Each of an underwater vehicle's four thrusters needs a nozzle that also holds it to the frame. Positions are from the propeller's axis and the inlet plane.

- Propeller: 76 mm across, mid-plane at 27 mm. Its 40 mm hub ends at 41.5 mm, and the flow behind the hub should close smoothly.
- Motor carrier: four arms at 45° to the mounting direction. Their feet are 8 mm wide, lie between 2 and 12 mm, and end on a 41 mm radius. A 2.9 mm screw enters each foot radially at 7 mm.
- Frame: a flat plate 52 mm from the axis, with four M4 screws on a 19 mm square centred at 26 mm. They are undone for service.
- A deck lies 56 mm from the axis on one side.
- Thrust 35 N either way, in salt water.
- 400 a year, the same for both directions of rotation.

At 400 a year I mould nozzle, mounts and tail cone as one polycarbonate piece, with one slide for the mounts. The four radial screw holes lie along neither the mould's draw nor the slide's, so they are drilled afterwards. Most walls have about 1° of draft. The bore narrows toward 39 mm radius at the vanes, which leaves about 1.3 mm round the propeller at its mid-plane. The inlet flares to a rounded lip.

Four straight vanes, up to 2.6 mm thick, carry a tail cone that starts 3 mm behind the hub. Being straight, they suit either rotation.

The feet drop into four pockets, open at the inlet, so the pockets locate the motor and the radial screws take the forward thrust.

Thrust acts 52 mm from the plate, so each frame screw sees about 35 x 52 / (2 x 19) = 48 N. Four 12 mm bosses, tied by ribs, have 5.6 mm holes for heat-set inserts, because threads cut in plastic would wear in service. The holes, 10 mm deep, stop short of the bore.

The part in FreeCAD (millimetres):

```python
"""Thruster duct."""

import math
import FreeCAD as App
import Part
from FreeCAD import Vector

HALF = 180  # middle to a side plate's inner face
THRUSTER_X = 128
DUCT_BORE_R, DUCT_WALL, DUCT_L, DRAFT = 39, 3.6, 52, 1
FLARE_R, FLARE_Z, FLARE_ANGLE = 12, 11.6, 55
VANE_Z, VANE_T, CONE_WALL = 46, 2.6, 2.5
PAD_X, PAD_Z, PAD_HOLES, PAD_BOSS, PAD_H, PAD_DEPTH = HALF - THRUSTER_X, 26, 19, 12, 14, 10
INSERT_HOLE = 5.6
HUB_R = 20
BASE_Z = 2
BASE_TOP = 12
FOOT_R = 41
FOOT_W = 8
FOOT_SEAT = 44.6
SCREW_CLEAR = 3.2
SCREW_ROOM = 6.2
ARM_Z = (BASE_Z + BASE_TOP) / 2
TAIL_Z = 44.5
TAIL_TIP = 72
O, X, Z = Vector(0, 0, 0), Vector(1, 0, 0), Vector(0, 0, 1)
SIDES = (1, -1)  # signs of the corners' offsets


def corners_of(w, h):
    return [(i * w / 2, j * h / 2) for i in SIDES for j in SIDES]


TAPER = math.tan(math.radians(DRAFT))
FLARE = Vector(DUCT_BORE_R + (VANE_Z - FLARE_Z) * TAPER + DUCT_WALL / 2 + FLARE_R, 0, FLARE_Z)  # centre of the bell mouth's arcs
ARMS = (45, 135, 225, 315)


def on_flare(radius, angle):
    a = math.radians(angle)
    return FLARE - Vector(radius * math.cos(a), 0, radius * math.sin(a))


def on_arms(shape):
    """Copies of a shape drawn along +x, one on each arm."""
    return [shape.rotated(O, Z, angle) for angle in ARMS]


def arc(start, middle, end):
    return Part.Arc(start, middle, end).toShape()


def tangent_arc(start, end, tangent):
    """An arc that leaves start along tangent."""
    chord = end - start
    way = tangent / tangent.Length + chord / chord.Length  # towards the arc's middle
    return arc(start, start + way * (chord.Length ** 2 / 2 / way.dot(chord)), end)


def rectangle(x, z, w, h):
    return Part.makePolygon([Vector(x + i * w / 2, j * h / 2, z) for i, j in ((-1, -1), (1, -1), (1, 1), (-1, 1), (-1, -1))])


def widening(x, z, w, h, depth, draft):
    """A block on a rectangle around (x, 0, z) that widens along its depth."""
    grow = 2 * abs(depth) * math.tan(math.radians(draft))
    return Part.makeLoft([rectangle(x, z, w, h), rectangle(x, z + depth, w + grow, h + grow)], True, True)


def revolved(edges):
    return Part.Face(Part.Wire(edges)).revolve(O, Z, 360)


def duct_moulding():
    """The nozzle with four mounting bosses, and the tail cone on four vanes."""
    inner, outer = FLARE_R + DUCT_WALL / 2, FLARE_R - DUCT_WALL / 2
    pads = []
    for y, z in corners_of(PAD_HOLES, PAD_HOLES):
        pads.append(Part.makeCone(PAD_BOSS / 2, PAD_BOSS / 2 + PAD_H * TAPER, PAD_H, Vector(PAD_X, y, PAD_Z + z), -X))
    for turn in (0, 90, 180, 270):  # ribs from boss to boss
        rib = widening(PAD_HOLES / 2, 0, 2, PAD_HOLES, 1 - PAD_H, DRAFT)
        rib.Placement = App.Placement(
            Vector(PAD_X - 1, 0, PAD_Z),
            App.Rotation(Vector(1, 1, 1), 120) * App.Rotation(Z, turn),
        )
        pads.append(rib)
    frame = pads[0].multiFuse(pads[1:])
    frame = frame.cut(Part.makeCylinder(DUCT_BORE_R + DUCT_WALL / 2, DUCT_L))

    end = math.radians(FLARE_ANGLE)
    nozzle = revolved([
        arc(*[on_flare(inner, FLARE_ANGLE * k / 2) for k in range(3)]),
        tangent_arc(on_flare(inner, FLARE_ANGLE), on_flare(outer, FLARE_ANGLE), Vector(math.sin(end), 0, -math.cos(end))),
        arc(on_flare(outer, FLARE_ANGLE), on_flare(outer, FLARE_ANGLE / 2), on_flare(outer, 0)),
    ] + Part.makePolygon([
        on_flare(outer, 0),
        Vector(DUCT_BORE_R + 3.4, 0, DUCT_L),
        Vector(DUCT_BORE_R + 1, 0, DUCT_L),
        Vector(DUCT_BORE_R, 0, VANE_Z),
        on_flare(inner, 0),
    ]).Edges)

    rim, tip = Vector(HUB_R - CONE_WALL, 0, TAIL_Z), Vector(1.2, 0, TAIL_TIP - CONE_WALL)
    tail = revolved(
        Part.makePolygon([rim, Vector(HUB_R, 0, TAIL_Z), Vector(HUB_R, 0, VANE_Z)]).Edges
        + [tangent_arc(Vector(HUB_R, 0, VANE_Z), Vector(2, 0, TAIL_TIP), Vector(-3 * TAPER, 0, 1))]
        + Part.makePolygon([Vector(2, 0, TAIL_TIP), Vector(0, 0, TAIL_TIP), Vector(0, 0, TAIL_TIP - CONE_WALL), tip]).Edges
        + [arc(tip, tangent_arc(rim, tip, Vector(-2 * TAPER, 0, 1)).CenterOfMass, rim)]
        if False else
        Part.makePolygon([rim, Vector(HUB_R, 0, TAIL_Z), Vector(HUB_R, 0, VANE_Z)]).Edges
        + [tangent_arc(Vector(HUB_R, 0, VANE_Z), Vector(2, 0, TAIL_TIP), Vector(-3 * TAPER, 0, 1))]
        + Part.makePolygon([Vector(2, 0, TAIL_TIP), Vector(0, 0, TAIL_TIP), Vector(0, 0, TAIL_TIP - CONE_WALL), tip]).Edges
        + [tangent_arc(rim, tip, Vector(-2 * TAPER, 0, 1))]
    )

    root = HUB_R - 1.8
    left, right = Vector(root, -VANE_T / 2, VANE_Z), Vector(root, VANE_T / 2, VANE_Z)
    vane = Part.Face(Part.Wire(
        Part.makePolygon([right, Vector(root, VANE_T / 4, DUCT_L - 0.5), Vector(root, -VANE_T / 4, DUCT_L - 0.5), left]).Edges
        + [arc(left, Vector(root, 0, VANE_Z - VANE_T / 2), right)]
    )).extrude(X * (DUCT_BORE_R - HUB_R + 3.6))
    duct = frame.multiFuse([nozzle, tail] + on_arms(vane))

    # room for a screw's head, with a land that closes its inner side
    low, height = ARM_Z - SCREW_ROOM / 2, SCREW_ROOM + 0.5
    room = widening(FOOT_SEAT + 2.5, low, 7, SCREW_ROOM - 0.4, height, 0.6)
    duct = duct.cut(on_arms(room))
    slope = height * math.tan(math.radians(0.6))
    land = Part.makeWedge(
        FOOT_SEAT - 3, low, -SCREW_ROOM / 2, -SCREW_ROOM / 2 + slope, FOOT_SEAT - 3 + slope,
        FOOT_SEAT, low + height, SCREW_ROOM / 2, SCREW_ROOM / 2 - slope, FOOT_SEAT - slope,
    ).rotated(O, X, 90)
    duct = duct.multiFuse(on_arms(land)).removeSplitter()

    pocket = widening(FOOT_R - 3, BASE_TOP, 6, FOOT_W + 0.2, -BASE_TOP, DRAFT)  # pocket for a foot of the base
    holes = [
        Part.makeCylinder(INSERT_HOLE / 2, PAD_DEPTH, Vector(PAD_X, y, PAD_Z + z), -X)
        for y, z in corners_of(PAD_HOLES, PAD_HOLES)
    ]
    return duct.cut(on_arms(pocket) + holes)


screw_hole = Part.makeCylinder(SCREW_CLEAR / 2, 6, Vector(FOOT_R, 0, ARM_Z), X)
duct = duct_moulding().cut(on_arms(screw_hole))

result = duct.removeSplitter()
Part.show(result)
```
